- Catches and carries up to three pellets in a 41 g toy drone, and is the foot it stands on. Every gram counts.
- Datum: the drone's axis and its foot plane.
- Pellets: upright prisms 13.6 mm across and 13 mm high, 1 g each, arriving over a rim at 14.5 mm.
- Base: a well of 24.7 mm radius, with four notches at 0, 90, 180 and 270 degrees, 5 mm wide, out to radius 27.3 mm, their floors at 12.5 mm.
- Four posts above, at the same angles: feet at 13.7 mm, 5.5 mm wide, from radius 20.4 to 23.2 mm, each with a 0.9 mm hole at radius 21.8 mm.
- Circuit board below: top at 5.0 mm, 1.4 mm holes at radius 20.7 mm, at 45 and 225 degrees. Its lamps and light sensors work through this part.
- Under cover: a disc 0.8 mm thick and 23.14 mm in radius, which closes this part's open foot, flush with the foot plane. Two 1.2 x 4 mm screws, their heads bearing at 3.4 mm, come up through it and the board into this part.
- At the 90-degree post, a flat cable 3.5 mm wide passes down, and its cover has a tenon 3.8 mm wide, from radius 18.85 to 19.65 mm, that reaches down to 13.0 mm.
- 100,000 a year.

Light has to pass and weight has to stay low, so this is a 0.8 mm shell moulded in translucent polypropylene.

The dish's floor has a radius of 15 mm, because three pellets side by side need 14.65. It is 7 mm deep, which puts a standing pellet's centre, 6.5 mm up, below the rim. The wall leans only 21 degrees from upright, so a pellet doesn't roll out.

A skirt runs down to the foot plane and carries the drone. Four lugs, 4.2 mm wide and reaching to radius 26.9 mm, drop into the notches and clock it. They hang 0.3 mm clear of the notch floors, so that they never lift the skirt off the well's floor.

The posts stand in sockets 0.5 mm deep over pads 1.3 mm thick, with 1.4 mm holes for screws from below. Two bosses and two slim props reach down to the board, and a slot at the rear post lets the cable and the tenon through.

The part in build123d (millimetres):

```python
"""Cage floor. Heights are from the table under the base: the foot plane lies at z = 18.8 (WELL_Z)."""

from functools import cache
from math import cos, radians, sin, tan
from build123d import *

RIB_DRAFT = 0.6
PLAY = 0.2  # between mouldings that slide or turn
WELL_Z = 18.8
SHELL = 0.8
SCREW_L = 4
PILOT_D = 0.9
CLEAR_D = 1.4
BOSS_D = 2.8
FLOOR_R, FLOOR_Z, LUG_R, LUG_D, LUG_Z = 24.2, 33, 24.8, 4.2, 31.6
DISH_R, DISH_Z, DISH_LIP = 15, 26, [(18.2, FLOOR_Z), (17.5, FLOOR_Z - 0.5)]  # half a pellet deep and steep, so that one stays in
SKIRT_LEAN = 0.16
SKIRT_R = FLOOR_R - SKIRT_LEAN  # at its foot
POST_IN = 20.1
POST_OUT = 23.5
POST_HALF = 3.1
POST_SINK = 0.5
POST_SCREW_R = (POST_IN + POST_OUT) / 2
RIBBON_ANGLE = 90
CHANNEL_HALF = 1.9
CHANNEL_DEEP = 0.45
BOARD_Z = 23
BOARD_THICK = 0.8
BOARD_SCREW_R, BOARD_SCREW_ANGLE, BOARD_PROP_R = 20.7, 45, 14.6
BOARD_TOP = BOARD_Z + BOARD_THICK
CHANNEL_FACE = POST_IN - CHANNEL_DEEP - SHELL
FLOOR_SCREW_Z, COVER_SCREW_Z = FLOOR_Z - POST_SINK - 1.3, BOARD_Z - SHELL
UP = (Align.CENTER, Align.CENTER, Align.MIN)
CUT = Mode.SUBTRACT


def polar(r, angle):
    return r * cos(radians(angle)), r * sin(radians(angle))


def level(z):
    return Plane.XY.offset(z)


def both_sides(half):
    """An outline from its half on the +y side."""
    return [*half, *[(x, -y) for x, y in reversed(half) if y]]


def shifted(line, by):
    """The open line of points, moved to its left by a distance."""
    ways = [Vector(b[0] - a[0], b[1] - a[1]).normalized() for a, b in zip(line, line[1:])]
    lefts = [Vector(-w.Y, w.X) for w in (ways[0], *ways, ways[-1])]
    moves = [(a + b) * (by / (1 + a.dot(b))) for a, b in zip(lefts, lefts[1:])]
    return [(x + m.X, y + m.Y) for (x, y), m in zip(line, moves)]


def outline(points, plane=Plane.XY, grow=0):
    """A polygon on a plane, grown all round with sharp corners."""
    area = sum(a[0] * b[1] - a[1] * b[0] for a, b in zip(points, [*points[1:], points[0]]))
    points = points if area > 0 else points[::-1]
    with BuildSketch(plane) as sketch:
        Polygon(*shifted([points[-1], *points, points[0]], -grow)[1:-1], align=None)
    return sketch.sketch


def oblong(x0, x1, y0, y1, plane=Plane.XY):
    return outline([(x0, y0), (x1, y0), (x1, y1), (x0, y1)], plane)


def turned(points, mode=Mode.ADD):
    """Revolves an (r, z) outline about z."""
    return revolve(outline(points, Plane.XZ), Axis.Z, mode=mode)


def post(d, z0, z1, draft=0, mode=Mode.ADD):
    """A round boss, peg or hole at the current locations: d at z0, wider by the draft at z1."""
    far = d / 2 + abs(z1 - z0) * tan(radians(draft))
    with Locations((0, 0, min(z0, z1))):
        if draft:
            Cone(*((d / 2, far) if z1 > z0 else (far, d / 2)), abs(z1 - z0), align=UP, mode=mode)
        else:
            Cylinder(d / 2, abs(z1 - z0), align=UP, mode=mode)


def pattern(shape, count=4, start=0, mode=Mode.ADD):
    """Repeats a feature round z."""
    with PolarLocations(0, count, start):
        add(shape, mode=mode)


def post_plan():
    return both_sides([(POST_IN, POST_HALF), (POST_OUT - 0.9, POST_HALF), (POST_OUT, POST_HALF - 1.4)])


def board_screws():
    return [polar(BOARD_SCREW_R, BOARD_SCREW_ANGLE + a) for a in (0, 180)]


def ribbon_slot(z, back):
    """The slot at the rear post that takes the flat cable and a tenon of its cover."""
    return Rot(0, 0, RIBBON_ANGLE) * oblong(CHANNEL_FACE - PLAY / 2, back, -CHANNEL_HALF - PLAY / 2, CHANNEL_HALF + PLAY / 2, level(z))


@cache
def make_cage_floor():
    rim = [(FLOOR_R, LUG_Z), (FLOOR_R - 0.1, FLOOR_Z - 0.3), (FLOOR_R - 0.4, FLOOR_Z)]
    dish = [*DISH_LIP, (DISH_R, DISH_Z), (0, DISH_Z)]
    under = shifted([(SKIRT_R - SHELL - SKIRT_LEAN, FLOOR_Z), *dish], SHELL)[::-1]
    with BuildPart() as pad:  # under each post
        extrude(oblong(POST_IN - 0.4, FLOOR_R - 0.9, -POST_HALF - 0.4, POST_HALF + 0.4, level(FLOOR_SCREW_Z)), 1.1)
    with BuildPart() as socket:
        extrude(outline(post_plan(), level(FLOOR_Z - POST_SINK), -0.2), 1)
        with Locations((POST_SCREW_R, 0)):
            post(CLEAR_D, FLOOR_SCREW_Z, FLOOR_Z)
    with BuildPart() as floor:
        turned([*rim, *dish, *under, (SKIRT_R - SHELL, WELL_Z), (SKIRT_R, WELL_Z)])
        with BuildSketch(level(LUG_Z)):
            with PolarLocations(LUG_R - 0.5, 4):
                SlotCenterToCenter(1, LUG_D)
            Circle(FLOOR_R - 0.8, mode=CUT)
        extrude(amount=FLOOR_Z - LUG_Z)
        pattern(pad.part)
        pattern(socket.part, mode=CUT)
        extrude(ribbon_slot(FLOOR_SCREW_Z, POST_IN + 0.3), FLOOR_Z - FLOOR_SCREW_Z, mode=CUT)
        with Locations(board_screws()):
            post(BOSS_D, BOARD_TOP, FLOOR_Z - SHELL, RIB_DRAFT)
            post(PILOT_D, COVER_SCREW_Z + SCREW_L + 2, BOARD_TOP, RIB_DRAFT, CUT)
        with PolarLocations(BOARD_PROP_R, 2, BOARD_SCREW_ANGLE + 90):
            post(1.4, BOARD_TOP, DISH_Z - SHELL)
    return floor.part


result = make_cage_floor()
```
